Two upright rows of battery cells, 18 kg each and centred 59 mm before their seat, stand side by side inside a sealed steel case, and this part holds both rows at one end against the case's back; it serves top and bottom, with bolts 406 mm apart, 20,000 a year. From the midpoint between the rows and the inner face of their end plates, the rows seat on a plane 12 mm in front of the back and are held by M6 bolts 7.5 and 184.5 mm to either side, 4 mm inward, whose tips pass 7 mm beyond that plane. The rows are lowered in blind and must be led home within 0.5 mm by their corners, 11.5 and 180.5 mm to either side and 12 mm inward, while the case leaves 9.7 mm beyond the end plates' inner face and 203.5 mm to the nearer side wall.

The beam has to give the row bolts a thread without piercing the sealed back. I raise a crown 12 mm off the back: the bolt tips reach 7 mm into it and stop 5 mm short of the case.

The rows weigh 350 N, centred 59 mm before their seat, so the upper bolts share a pull of 350 x 59 / 406 = 51 N. Folded 1.5 mm DC01 is enough, and a progressive die suits 20,000 a year.

The crown is 73 mm wide, so the whole last cell rests on it. Toward the middle of the case a 14 mm brim gives room for spot welds. At the outer side a brim would not fit in 9.7 mm, so a plain leg ends 6.5 mm out and is laser welded.

Four 8.7 mm holes take M6 clinch nuts, and four 5 mm holes take pilot pins for the rows' corners. A half turn fits it to the other end.

The model, in FreeCAD:

```python
"""Mounting beam. Carries one end of both rows. The inner face of their end plates lies on y = 0, and the case's back on z = 0."""

import math
import FreeCAD as App
import Part
from FreeCAD import Vector

SHEET = 1.5  # also the inside bend radius
CLINCH_HOLE = {3: 4.2, 4: 5.4, 5: 6.4, 6: 8.7}
BEAM_L, BEAM_CROWN, BEAM_H, BEAM_BRIM, BEAM_OUT = 392, 73, 12, 14, 6.5  # the beam ends this far beyond the end plates' inner face
CELL_L = 160
LINER = 1
END_FLANGE_T = 2.5
END_INSIDE = CELL_L / 2 + 2 * LINER
PILLAR_W = 13
PILLAR_L = 12
ROW_BOLT_AT = (END_INSIDE + PILLAR_W / 2, -4)
SIDE_X = END_INSIDE + END_FLANGE_T  # inner face of a side plate
PILOT_D = 5
PILOT_PLAY = 0.5
PILOT_AT = (SIDE_X + PILOT_PLAY + PILOT_D / 2, -PILLAR_L - PILOT_PLAY - PILOT_D / 2)
ROW_PITCH = 192


def rod(d, z0, z1, places=((0, 0),)):
    """Upright cylinders, as a list."""
    return [Part.makeCylinder(d / 2, z1 - z0, Vector(x, y, z0)) for x, y in places]


def folded(points, t):
    """The section of a sheet with square bends, on the YZ plane: one face runs through the points, the metal lies on their left. The inside radius is t."""
    near = [Vector(0, y, z) for y, z in points]
    ways = [(b - a).normalize() for a, b in zip(near, near[1:])]
    lefts = [Vector(1, 0, 0).cross(w) for w in ways]
    far = [near[0] + lefts[0] * t]
    near_radii, far_radii = [0], [0]
    for k in range(1, len(ways)):
        far.append(near[k] + (lefts[k - 1] + lefts[k]) * t)
        turns_left = ways[k - 1].cross(ways[k]).x > 0
        near_radii.append(2 * t if turns_left else t)
        far_radii.append(t if turns_left else 2 * t)
    far.append(near[-1] + lefts[-1] * t)
    near_radii.append(0)
    far_radii.append(0)

    corners = near + far[::-1]
    radii = near_radii + far_radii[::-1]
    edges = []
    start = corners[-1]
    for k, (p, r) in enumerate(zip(corners, radii)):
        before = (p - corners[k - 1]).normalize()
        after = (corners[(k + 1) % len(corners)] - p).normalize()
        a, b = p - before * r, p + after * r
        edges.append(Part.LineSegment(start, a).toShape())
        if r:
            middle = p + (after - before) * (r * (1 - math.sqrt(0.5)))
            edges.append(Part.Arc(a, middle, b).toShape())
        start = b
    return Part.Face(Part.Wire(edges))


BEAM_NUTS, BEAM_PILOTS = ([(row * ROW_PITCH / 2 + s * x, y) for row in (-1, 1) for s in (-1, 1)] for x, y in (ROW_BOLT_AT, PILOT_AT))

inner, outer, high = BEAM_OUT - BEAM_CROWN + SHEET, BEAM_OUT - SHEET, BEAM_H - SHEET
section = folded([(inner - SHEET - BEAM_BRIM, 0), (inner, 0), (inner, high), (outer, high), (outer, 0)], SHEET)
section.translate(Vector(-BEAM_L / 2, 0, 0))
beam = section.extrude(Vector(BEAM_L, 0, 0))
beam = beam.cut(rod(CLINCH_HOLE[6], 0, BEAM_H, BEAM_NUTS) + rod(PILOT_D, 0, BEAM_H, BEAM_PILOTS))

result = beam
Part.show(result)
```
